A robot steers by a planar laser scanner and a depth camera. Their aim against each other must survive knocks to the covers, so one part holds both.

Heights are from the deck it stands on; lengths are from the scanner's axis.

- Deck: M4 threads 48 mm to each side, 18 mm ahead and behind.
- Scanner: 0.26 kg, base 60 mm square with its underside 22.5 mm up, M3 threads on a 46 mm square. Above 62.5 mm its head is 76 mm in diameter. The beam starts 85 mm up and must stay free.
- Camera: 25 g, 70 wide, 14 high and 10 mm deep. Its back is 43 mm ahead, its centre 78 mm up, with M3 threads 22 mm to each side. It looks level.
- Knocks of 3 g; indoor air.
- It may touch no cover.
- Yearly need: 2,000.

Two devices on one folded piece keep their aim, whatever happens to the covers. I use 2 mm 5052-H32 aluminium, laser cut with five bends; it needs no coating indoors.

Four bends make a hat with feet on the deck. Its top is 22.5 mm up, under the scanner's base, and takes screws from below. The fifth bend turns a tongue up in front of the scanner for the camera.

The tongue stands 41 to 43 mm ahead of the axis. The scanner's head reaches 38 mm, so 3 mm stay free between them. It ends 84 mm up, 1 mm under the beam, and is 56 mm wide, enough for the camera's screws at ±22.

At 3 g the camera pushes with 0.7 N. With the bend of its short level arm, the tongue's stiffness at the camera is about 20 N/mm, so it moves about 0.04 mm.

CAD program (CadQuery, mm):

```python
"""Scanner bracket. Carries scanner and depth camera together, so that no cover can disturb their aim against each other."""

import cadquery as cq

SEAM = 0.5
KEEL_FRONT_Y = -130
LIDAR_D = 76
LIDAR_BASE = 60
LIDAR_PITCH = 46
LIDAR_Z = 178
SENSOR_GAP = 2.5  # scanner and depth camera stand on the chassis, this far from every cover
LIDAR_Y = KEEL_FRONT_Y - SEAM - SENSOR_GAP - LIDAR_D / 2
CAMERA = (70, 14, 10)
CAMERA_Y = -214
CAMERA_Z = 233.5
CAMERA_SCREW_X = 22
CAMERA_TAB_W = 56
PLATE_T = 3
PLATE_Z = 44
WELL_TOP = PLATE_Z + PLATE_T
POST_L = 106.5
SHEET_T, DECK_Z = 2, WELL_TOP + POST_L
DECK_TOP = DECK_Z + SHEET_T
LIDAR_FEET = [(x, y) for y in (-18, 18) for x in (-48, 48)]
CLEAR = {3: 3.4, 4: 4.5, 5: 5.5, 6: 6.6, 8: 9}
SIDES = (-1, 1)


def mirrored(points):
    """The right half of an outline, and its left half."""
    return [*points, *[(-x, y) for x, y in reversed(points)]]


def bend(sheet, inside, outside, t):
    """Round a fold of the sheet, with an inside radius of one thickness."""
    sheet = sheet.edges(cq.selectors.NearestToPointSelector(inside)).fillet(t)
    return sheet.edges(cq.selectors.NearestToPointSelector(outside)).fillet(2 * t)


def hat(inner, height, foot, t, width):
    """A bracket with a foot on each side."""
    x = inner / 2
    half = [(x, height - t), (x, 0), (foot, 0), (foot, t), (x + t, t), (x + t, height)]
    body = cq.Workplane("XZ").polyline(mirrored(half)).close().extrude(width / 2, both=True)
    for s in SIDES:
        body = bend(body, (s * (x + t), 0, t), (s * x, 0, 0), t)
        body = bend(body, (s * x, 0, height - t), (s * (x + t), 0, height), t)
    return body


CAMERA_SCREWS = [(s * CAMERA_SCREW_X, 0) for s in SIDES]

height, face, eye = LIDAR_Z - DECK_TOP, CAMERA_Y - LIDAR_Y, CAMERA_Z - DECK_TOP
y, z = face + SHEET_T, height - SHEET_T
top = eye + CAMERA[1] / 2 - 1

tab = (
    cq.Workplane("YZ")
    .polyline([(0, z), (face, z), (face, top), (y, top), (y, height), (0, height)])
    .close()
    .extrude(CAMERA_TAB_W / 2, both=True)
)
tab = bend(tab, (0, y, height), (0, face, z), SHEET_T)

bracket = (
    hat(LIDAR_BASE + 10, height, 56, SHEET_T, LIDAR_BASE - 2)
    .union(tab)
    .faces("<Y")
    .workplane(origin=(0, face, eye))
    .pushPoints(CAMERA_SCREWS)
    .hole(3.2, SHEET_T)
    .faces("<Z")
    .workplane(origin=(0, 0, 0))
    .pushPoints(LIDAR_FEET)
    .hole(CLEAR[4])
    .faces("<Z")
    .workplane(origin=(0, 0, 0))
    .rarray(LIDAR_PITCH, LIDAR_PITCH, 2, 2)
    .hole(CLEAR[3])
)

result = bracket
```
